- Houses a spiral return spring on the side of a drill press, holds its outer end, and lets a fitter set its preload in steps of 45 degrees.
- Datum: the flat face of the head, 78 mm across, and the axis of the shaft that comes out of it.
- Three spring pins, 4 mm nominal (ISO 8752), stand 5 mm out of the face on a 34.1 mm radius, at 22.5, 157.5 and 292.5 degrees.
- Shaft: 20 mm, turning, up to a shoulder 33.5 mm from the face. A 24 mm washer sits there and turns with it. Only this washer, against the cup, keeps the shaft from being pulled out of the head by its handle, with up to 200 N.
- Spring: strip 28 mm wide, from 1 to 29 mm off the face, up to 64 mm across, with an outward hook 0.9 mm thick.
- Torque up to 4.5 N·m. Oil, chips, hands.
- 1,500 a year.

The cup must stand still next to a turning shaft and washer, yet come off for setting. It is 33.2 mm high under a shoulder at 33.5, so the washer keeps it on without clamping it. Only a pull on the shaft presses the two together: 200 N bends the cup's end to about 0.8 × 200 / 1.2² = 111 MPa, under the 140 MPa at which DC01 may yield. The 21 mm hole clears the shaft.

The rim has eight notches, 45 degrees apart and 6 mm deep for pins 5 mm long. The pins are spaced by multiples of 45 degrees, so all three find a notch in each of the eight positions. They also centre the cup. At 4.5 N·m they share 4,500 / 34.1 = 132 N, which 1.2 mm sheet bears easily.

The notches are 4.7 mm wide, because spring pins open to between 4.4 and 4.6 mm where they stand out of their holes. Notches of 4.1 mm, to suit the nominal 4 mm, would be up to 0.5 mm too narrow to go on. The thinnest pins leave 4.7 - 4.4 = 0.3 mm of play, less than the 0.5 mm between hole and shaft.

A slot 3 mm wide and 29.5 mm deep, open at the rim, lets the strip's hook slide in sideways on. It also leaves the spring behind when the cup is drawn out for setting, and a hook of the strip's full width, 1 mm off the face, would then strike the 5 mm pins as the cup turns. So I ask the spring's designer to cut away the 6 mm of its width nearest the face, over the last 15 mm of the strip. The hook then starts 7 mm off the face and passes the pins by 2 mm, and it stays in the slot while the cup is 6 mm out. The spring's model still lacks this cut, and the cup must not be made before the spring has it.

Off the pins, only the fitter holds the cup. 4.5 N·m is 4,500 / 34.7 = 130 N at its smooth rim, and oily chrome slips in the hand. So the end has two 5.3 mm holes, 50 mm apart, for an adjustable pin spanner with 5 mm pins. With his hand 150 mm from the axis, 4,500 / 150 = 30 N holds the cup. Each pin of the spanner presses on the sheet with 4,500 / 50 = 90 N, only 90 / (5 × 1.2) = 15 MPa. When the shaft is pulled, the end bends less than half as hard there as at the 21 mm hole, so even doubled at the edges of the small holes the stress stays under the 111 MPa.

He must put the spanner in before he loosens the washer, and back the washer off by 6 mm only, so that the cup cannot fly off. I ask the manual's writer to print this as a warning.

The inside is 67 mm across, room for the spring. The shape is a plain shallow cup, so I draw it in one stroke from DC01, over a punch with a 5 mm corner, as 2.5 mm is only twice the sheet and may tear it. A second stroke sets the inner corner to 2.5 mm. Then I trim the wavy rim to height, pierce the cup and chrome it.

CAD program (CadQuery, mm):

```python
"""Spring cup."""

from math import cos, radians, sin
import cadquery as cq

SPRING_T = 0.9
SPRING_W = 28
HOOK_R = 1.6
CUP_R, CUP_H, CUP_T, HOOK_SLOT = 33.5, 32, 1.2, 3
CUP_HOLE, CUP_NOTCH, CUP_NOTCHES = 21, (4.7, 6), [22.5 + 45 * k for k in range(8)]  # three spring pins, open to 4.6, carry the cup clear of the shaft; a notch adds 45 degrees of preload
SPANNER_HOLE, SPANNER_R = 5.3, 25  # two holes in the end, for the pin spanner that holds the cup while it is off its pins


def polar(r, angle):
    return r * cos(radians(angle)), r * sin(radians(angle))


CUP_SLOT = (HOOK_R - SPRING_T / 2, HOOK_R - SPRING_T / 2 + HOOK_SLOT, SPRING_W + 1.5)  # for the spring's hook: from y, to y, height


def cup_form(wall):
    return (
        cq.Workplane("XY")
        .circle(CUP_R + wall)
        .extrude(CUP_H + wall)
        .faces(">Z")
        .edges()
        .fillet(2.5 + wall)
    )


cup = cup_form(CUP_T).cut(cup_form(0)).faces(">Z").workplane().hole(CUP_HOLE)
cup = cup.faces(">Z").workplane().pushPoints([(-SPANNER_R, 0), (SPANNER_R, 0)]).hole(SPANNER_HOLE)

hook_slot = (
    cq.Workplane("XY")
    .box(10, CUP_SLOT[1] - CUP_SLOT[0], CUP_SLOT[2], centered=False)
    .translate((CUP_R - 5, CUP_SLOT[0], 0))
)

x, y = polar(CUP_R + CUP_T / 2, CUP_NOTCHES[0])
notches = (
    cq.Workplane("XY")
    .rarray(2 * x, 2 * y, 2, 2)
    .rect(10, CUP_NOTCH[0])
    .extrude(CUP_NOTCH[1])
)

cup = cup.cut(hook_slot).cut(notches).cut(notches.rotate((0, 0, 0), (0, 0, 1), 90))

result = cup
```
